The middle ring of a 56 mm square indoor toy controller stands on a shell that ends 8 mm above the case's foot along the sides and 9.6 mm in the corners, from 20.4 mm outward, with 4.2 mm seats down to 7.2 mm around 2 mm screws at x, y ±24.5; a top shell lands on it with the same step 8 mm higher. One 1.6 mm board lies below it at 8 mm, and another rests on it at 16 mm, with 4.8 mm high sockets hanging through the walls, 9.9 mm wide at right (y -12.4, 0, 12.4) and front (x 7.3), 5.9 mm wide at front (x -9.3, -2), and an 8.94 x 3.26 mm charging socket mid-rear. That board, then the top shell with a board at 24 mm, go down blind onto headers whose pins enter 3.5 mm before home; we build 20,000 a year.

Blind headers are the risk here, so the frame guides whatever comes down on it. Eight bars rise to 23.85 mm, just under the top board. They take hold 7.8 mm before the parts are home, more than 4 mm ahead of the pins. The front needs more than the other walls, though: behind its two buttons, from x ±10.6 to ±22, the top shell's front wall is hollowed to y -26.8. Front bars that ended at -26.1, as far out as the other six, would let the shell sit 0.7 mm too far back as its 0.5 mm pins arrive, and they could miss their holes. Both front bars therefore reach 0.6 mm further forward above 16 mm, to -26.7, which leaves the shell 0.1 mm of play there as elsewhere. They do so only on the 0.8 mm of their width nearest the corners, to stay clear of the buttons.

It is moulded in ABS with slides at front and right. The corner columns start at 9.8 mm, which leaves 1.8 mm for the 1.6 mm board below, so that a thick board cannot hold the seam open. From them, 4 mm spigots with a 0.3 mm chamfer drop to 7.4 mm, with 0.1 mm of play in their seats. The skirts centre the frame more closely, with 0.05 mm at each end between the corners of the shell below. The columns carry the upper board and are cored out 4.2 mm wide.

All notches open upward, so the board drops in with its sockets. The posts between the front sockets are 1 mm wide; ribs reaching 3.6 mm inward stiffen them.

The part in CadQuery (millimetres):

```python
"""Middle frame."""

import cadquery as cq

GRID = 8
WIDTH = 7 * GRID
CORNER_R = 3
HALF = WIDTH / 2
WALL = 1.8
INSIDE = HALF - WALL
DRAFT = 0.5
LOWER_Z, MIDDLE_Z, MAIN_Z = GRID, 2 * GRID, 3 * GRID  # undersides of the boards
BOARD_T = 1.6
SEAM_SPAN, SEAM_R, EAR_H = 40.8, 0.5, 1.6  # each shell's skirt drops between the corner ears of the one below
HAIRLINE = 0.1  # under the two front skirts; at the corners and on the other walls the shells butt, flush and without a gap
SEAM_PLAY = 0.05  # at each end of a skirt
WIDEST_Z = MIDDLE_Z + EAR_H  # from here down, one draft runs through middle frame and base
BOARD_ROOM = BOARD_T + 0.2  # a board of +-0.16 never holds a seam open; the skirt above keeps it down by its sockets
MULLION_T, MULLION_REACH = 1.15, 3.6  # ribs behind the posts between the sockets
GUIDE_AT, GUIDE_T, GUIDE_REACH, GUIDE_PLAY = 19.9, 1.4, 2.1, 0.1  # lead the middle board and the upper shell onto their headers
GUIDE_TOP = MAIN_Z - 0.15  # just under the main board, which lands there under a hard press
TOE_REACH, TOE_W = 0.6, 0.8  # the front guides reach on into the hollow behind the upper shell's buttons, but only beside these
SCREW_AT = 24.5
SCREW_HOLE = 2.3
COLUMN_R = 3.2
SPIGOT_D, SPIGOT_H, SPIGOT_PLAY, LEAD_IN = 4, 0.6, 0.1, 0.3
PH_PITCH = 2
OPENING_H, OPENING_PLAY = 5.2, 0.2
SIDE_PITCH = 12.4
SIDE_PORTS_Y = (-SIDE_PITCH, 0, SIDE_PITCH)
MOTOR_PORTS_X, FRONT_PORT_X = (-9.3, -2), 7.3
USB_W = 8.94
USB_H = 3.26


def ph_width(ways):
    return (ways - 1) * PH_PITCH + 3.9


def level(z):
    return cq.Workplane("XY", origin=(0, 0, z))


def screw_circles(diameter):
    return cq.Sketch().rarray(2 * SCREW_AT, 2 * SCREW_AT, 2, 2).circle(diameter / 2)


def outline(inset=0.0):
    """The plan of the case, drawn in by inset."""
    return cq.Sketch().rect(WIDTH - 2 * inset, WIDTH - 2 * inset).vertices().fillet(CORNER_R - inset)


def hanging(plan, top, bottom):
    """A plan extruded downward from top to bottom, narrowing by the draft."""
    return level(top).placeSketch(plan).extrude(top - bottom, taper=DRAFT).mirror("XY", (0, 0, top))


def columns(radius):
    """Four corner columns, round about their screws and running into the walls."""
    side = HALF - WALL * 0.6 - SCREW_AT + radius
    middle = SCREW_AT - radius + side / 2
    return (
        cq.Sketch()
        .rarray(2 * middle, 2 * middle, 2, 2)
        .rect(side, side)
        .reset()
        .vertices(cq.selectors.BoxSelector((-SCREW_AT, -SCREW_AT, -1), (SCREW_AT, SCREW_AT, 1)))
        .fillet(radius)
    )


def seam_bars(z, span):
    """Two crossed bars from z upward, which blend out over the ears: the room for a skirt, or the skirt itself."""
    shoulder = z + EAR_H
    section = (
        cq.Sketch()
        .polygon([
            (-span / 2, z),
            (span / 2, z),
            (span / 2, shoulder),
            (WIDTH, shoulder),
            (WIDTH, shoulder + BOARD_T),
            (-WIDTH, shoulder + BOARD_T),
            (-WIDTH, shoulder),
            (-span / 2, shoulder),
            (-span / 2, z),
        ])
        .vertices(cq.selectors.BoxSelector((-HALF, z - 1, -1), (HALF, shoulder + 1, 1)))
        .fillet(SEAM_R)
    )
    along_y = cq.Workplane("XZ").placeSketch(section).extrude(WIDTH, both=True)
    along_x = cq.Workplane("YZ").placeSketch(section).extrude(WIDTH, both=True)
    return along_y.union(along_x)


def ear_rebates(z):
    """What a shell loses at its corners, where the ears of the shell below stand, and the hairline under its front skirt."""
    return (
        level(z - EAR_H)
        .box(WIDTH + 4, WIDTH + 4, 2 * EAR_H, centered=(True, True, False))
        .cut(seam_bars(z, SEAM_SPAN - 2 * SEAM_PLAY))
        .union(level(z).center(0, -(HALF + 2) / 2).rect(SEAM_SPAN, HALF + 2).extrude(HAIRLINE))
    )


def port_notches(z):
    """Notches, open upward, for the six sockets that hang under the board at z."""
    notches = (
        cq.Sketch()
        .push([(HALF, y) for y in SIDE_PORTS_Y])
        .rect(2 * WALL + 1, ph_width(4) + 2 * OPENING_PLAY)
        .reset()
        .push([(x, -HALF) for x in MOTOR_PORTS_X])
        .rect(ph_width(2) + 2 * OPENING_PLAY, 2 * WALL + 1)
        .reset()
        .push([(FRONT_PORT_X, -HALF)])
        .rect(ph_width(4) + 2 * OPENING_PLAY, 2 * WALL + 1)
    )
    return hanging(notches, z + 1, z - OPENING_H)


def usb_notch():
    """The rear wall's notch cradles the charging socket."""
    return (
        cq.Workplane("XY")
        .box(USB_W + 0.3, 2 * (WALL + 0.5), 2 * USB_H)
        .edges("|Y")
        .fillet(USB_H / 2)
        .translate((0, HALF, MIDDLE_Z - 0.1))
    )


def mullion_ribs():
    """Ribs that stiffen the slender posts between the sockets and carry the board there."""
    half_pitch = (MOTOR_PORTS_X[1] - MOTOR_PORTS_X[0]) / 2
    inner, outer = INSIDE - MULLION_REACH, HALF - WALL / 2
    middle = (inner + outer) / 2
    return (
        cq.Sketch()
        .push([(middle, -SIDE_PITCH / 2), (middle, SIDE_PITCH / 2)])
        .rect(outer - inner, MULLION_T)
        .reset()
        .push([(x + half_pitch, -middle) for x in MOTOR_PORTS_X])
        .rect(MULLION_T, outer - inner)
    )


def guide_plan(inner, outer, width):
    """Eight bars, two at each wall, from inner to outer."""
    return (
        cq.Sketch()
        .rarray(inner + outer, 2 * GUIDE_AT, 2, 2)
        .rect(outer - inner, width)
        .reset()
        .rarray(2 * GUIDE_AT, inner + outer, 2, 2)
        .rect(width, outer - inner)
    )


def guide_toes():
    """What the two front guides have more than the others, on their sides nearest the corners."""
    x = GUIDE_AT + (GUIDE_T - 0.1 - TOE_W) / 2
    y = GUIDE_PLAY - INSIDE - TOE_REACH + GUIDE_REACH / 2
    return (
        level(MIDDLE_Z)
        .pushPoints([(-x, y), (x, y)])
        .rect(TOE_W, GUIDE_REACH)
        .extrude(GUIDE_TOP - MIDDLE_Z, taper=DRAFT)
        .faces(">Z")
        .edges()
        .chamfer(LEAD_IN)
    )


foot, top = LOWER_Z + BOARD_ROOM, WIDEST_Z
frame = (
    hanging(outline(), top, LOWER_Z)
    .cut(hanging(outline(WALL), top, foot))
    .cut(level(LOWER_Z).placeSketch(outline(WALL)).extrude(BOARD_ROOM))  # the skirt passes round the lower board
    .cut(ear_rebates(LOWER_Z))
    .cut(seam_bars(MIDDLE_Z, SEAM_SPAN))
)

# The columns end just above the lower board and carry the middle one; spigots reach into the base, where the skirts centre the frame
spigots = (
    level(foot - BOARD_ROOM - SPIGOT_H)
    .placeSketch(screw_circles(SPIGOT_D))
    .extrude(BOARD_ROOM + SPIGOT_H)
    .faces("<Z")
    .edges()
    .chamfer(LEAD_IN)
)
frame = (
    frame.union(level(foot).placeSketch(columns(COLUMN_R)).extrude(MIDDLE_Z - foot, taper=DRAFT))
    .union(spigots)
    .union(level(foot).placeSketch(mullion_ribs()).extrude(MIDDLE_Z - foot, taper=DRAFT))
)

# Guides rise from ribs, through the middle board and into the upper shell, 4 mm ahead of the header pins
guide_ribs = (
    level(foot)
    .placeSketch(guide_plan(INSIDE - GUIDE_REACH, HALF - WALL / 2, GUIDE_T + 0.1))
    .extrude(MIDDLE_Z - foot, taper=DRAFT)
)
guides = (
    level(MIDDLE_Z)
    .placeSketch(guide_plan(INSIDE - GUIDE_REACH + 0.1, INSIDE - GUIDE_PLAY, GUIDE_T - 0.1))
    .extrude(GUIDE_TOP - MIDDLE_Z, taper=DRAFT)
    .faces(">Z")
    .edges()
    .chamfer(LEAD_IN)
)
frame = frame.union(guide_ribs).union(guides).union(guide_toes())

result = (
    frame.cut(port_notches(MIDDLE_Z))
    .cut(usb_notch())
    .cut(hanging(screw_circles(SPIGOT_D + 2 * SPIGOT_PLAY), top, foot + 1))  # cores the columns out
    .cut(level(0).placeSketch(screw_circles(SCREW_HOLE)).extrude(MAIN_Z))
)
```
